Job: keep the winding of a stepper motor off the iron at the stator's front end and down the slots. z = 0 is the stator's front face, z outward; the stack is 63 long.

- Stator: eight poles with necks 6.8 wide; slots between them from 20.6 to 26.9 from the axis, measured along a pole, corners R0.8, outer middle R10, mouths 2.2.
- Wire: 0.84 across, needle-wound; first layer centred 4.75 from the pole's middle and 1.32 above the face, last turn 5.34 above it.
- Rear liners: come from the other end to z = -33, thinned on their outside to 0.2 at the tip.
- Front housing: pocket 7 deep, 55.1 across flats at 6 deep, round a 37.5 boss.

The stack varies by 0.25 either way. No bare iron may face the wire. Test voltage is 500 V AC, winding temperature 125 °C. Make 20,000 a year.

Eight thin liners and a coil rim in one piece call for injection moulding. I use PA6 V0, which flows into thin walls, in a heat-stabilised grade for 125 °C.

The liners are 0.6 thick with 0.05 play to the iron and 0.5 degrees of draft. Their inside stands at most 0.91 from the neck, and the wire begins at 0.93, so the winding keeps its room.

They reach z = -35, 2 past the rear liners' tips, so a stack 0.25 long still leaves no gap. Over the last 5 they are thinned from the inside, down to 0.2, and slip between the rear liners and the iron.

The rim is 6 high, above the last turn at 5.34 and 1.0 short of the pocket's floor. It is 54.4 across flats outside and 40.2 in the bore, clear of pocket and boss. Rounded saddles 0.9 high carry the wire over each pole, and slits over 2.1 wide let the needle through.

The model, in build123d:

```python
"""Insulator. Its liners are scarfed inside at their ends, and lie there between the rear ones and the iron."""

import math
from build123d import *

FRAME = 60.0
SHEET_T, STATOR_SHEETS = 0.5, 126  # the die gauges the strip and stacks to height, within half a sheet
STACK_L = STATOR_SHEETS * SHEET_T
POLES = 8
NECK_W, SHOE_BACK, YOKE_IN = 6.8, 20.6, 26.9  # pole neck, from the shoe to the yoke
SLOT_MOUTH, SLOT_R, YOKE_R = 2.2, 0.8, 10.0
LINER_T, LINER_PLAY, LINER_L, LINER_DRAFT = 0.6, 0.05, 30.0, 0.5
LINER_LAP = 2.0  # the front liners run on over the rear ones' ends, so each slot is lined from end to end
SCARF_ANGLE, SCARF_TIP = 3.0, 0.2  # both ends are thinned there and lead into each other
FRONT_SCARF_R = 0.25
FRONT_LINER_L = STACK_L - LINER_L + LINER_LAP
SCARF_L = FRONT_LINER_L - LINER_L
RIM_H, RIM_OVER, RIM_BORE, SADDLE_H, SADDLE_R = 6.0, 0.3, 40.2, 0.9, 0.8


def polar(r, degrees):
    return r * math.cos(math.radians(degrees)), r * math.sin(math.radians(degrees))


def turned(point, degrees):
    return polar(math.hypot(*point[:2]), math.degrees(math.atan2(point[1], point[0])) + degrees)


def slope(height, degrees):
    return height * math.tan(math.radians(degrees))


POLE_ANGLE = 360 / POLES


def octagon(flats):
    with BuildSketch() as outline:
        RegularPolygon(flats / 2, POLES, major_radius=False, rotation=POLE_ANGLE / 2)
        fillet(outline.vertices(), YOKE_R + flats / 2 - YOKE_IN)
    return outline.sketch


def slot_corners(inset=0.0):
    """A winding slot about the x axis: shoe, neck and yoke of the pole below it, and the same above."""
    half = POLE_ANGLE / 2
    side = NECK_W / 2 + inset
    shoe = turned((SHOE_BACK + inset * (1 - math.sin(math.radians(half))) / math.cos(math.radians(half)), side), -half)
    yoke = turned((YOKE_IN - inset, side), -half)
    return [shoe, yoke, ((YOKE_IN - inset) / math.cos(math.radians(half)), 0), (yoke[0], -yoke[1]), (shoe[0], -shoe[1])]


def slot_outline(inset=0.0, radius=SLOT_R):
    with BuildSketch() as outline:
        Polygon(*slot_corners(inset), align=None)
        corners = outline.vertices().sort_by(Axis.X)
        fillet(corners[:-1], radius)
        fillet(outline.vertices().sort_by(Axis.X)[-1], YOKE_R - inset)
    return outline.sketch


def room_outlines(inset, radius):
    """The insides of the eight slot liners, so far from the iron, each with the slit that the winding needle passes."""
    with BuildSketch() as outlines:
        with PolarLocations(0, POLES, POLE_ANGLE / 2):
            add(slot_outline(inset, radius))
            with Locations((SHOE_BACK, 0)):
                Rectangle(4, SLOT_MOUTH + 0.6)
    return outlines.sketch


def winding_rooms(rim):
    """The eight rooms inside the slot liners."""
    with BuildPart() as rooms:
        with BuildSketch(Plane.XY.offset(rim)):
            add(room_outlines(LINER_PLAY + LINER_T - slope(rim, LINER_DRAFT), 0.5))
        extrude(amount=-rim - LINER_L, taper=LINER_DRAFT)
    return rooms.part


def coil_channel(rim):
    """The room for one coil head, over the rounded saddle on the pole."""
    wall, middle = LINER_PLAY + LINER_T, (SHOE_BACK + YOKE_IN) / 2
    with BuildPart() as channel:
        with BuildSketch(Plane.XY.offset(rim)):
            with Locations((middle, 0)):
                Rectangle(YOKE_IN - SHOE_BACK - 2 * wall + 2 * slope(rim, LINER_DRAFT), NECK_W + 4 * wall)
        extrude(amount=-rim, taper=LINER_DRAFT)
        with BuildSketch(Plane.YZ):
            RectangleRounded(NECK_W + 2 * wall + 0.2, 2 * SADDLE_H, SADDLE_R)
        extrude(amount=FRAME, mode=Mode.SUBTRACT)
    return channel.part


def slot_insulator(rim, length):
    """z = 0 lies on the stack's end; the liners reach down the slots."""
    with BuildPart() as insulator:
        extrude(octagon(2 * (YOKE_IN + RIM_OVER)), rim, taper=LINER_DRAFT)
        with BuildSketch(Plane.XY.offset(rim)):
            Circle(RIM_BORE / 2 + slope(rim, LINER_DRAFT))
        extrude(amount=-rim, taper=LINER_DRAFT, mode=Mode.SUBTRACT)
        with BuildSketch():
            with PolarLocations(0, POLES, POLE_ANGLE / 2):
                add(slot_outline(LINER_PLAY))
        extrude(amount=-length, taper=LINER_DRAFT)
        add(winding_rooms(rim), mode=Mode.SUBTRACT)
        with PolarLocations(0, POLES):
            add(coil_channel(rim), mode=Mode.SUBTRACT)
    return insulator.part


with BuildPart() as insulator:
    add(slot_insulator(RIM_H, FRONT_LINER_L))
    with BuildSketch(Plane.XY.offset(-LINER_L)):
        add(room_outlines(LINER_PLAY + slope(FRONT_LINER_L, LINER_DRAFT) + SCARF_TIP + slope(SCARF_L, SCARF_ANGLE), FRONT_SCARF_R))
    extrude(amount=-SCARF_L, taper=-SCARF_ANGLE, mode=Mode.SUBTRACT)

result = insulator.part
```
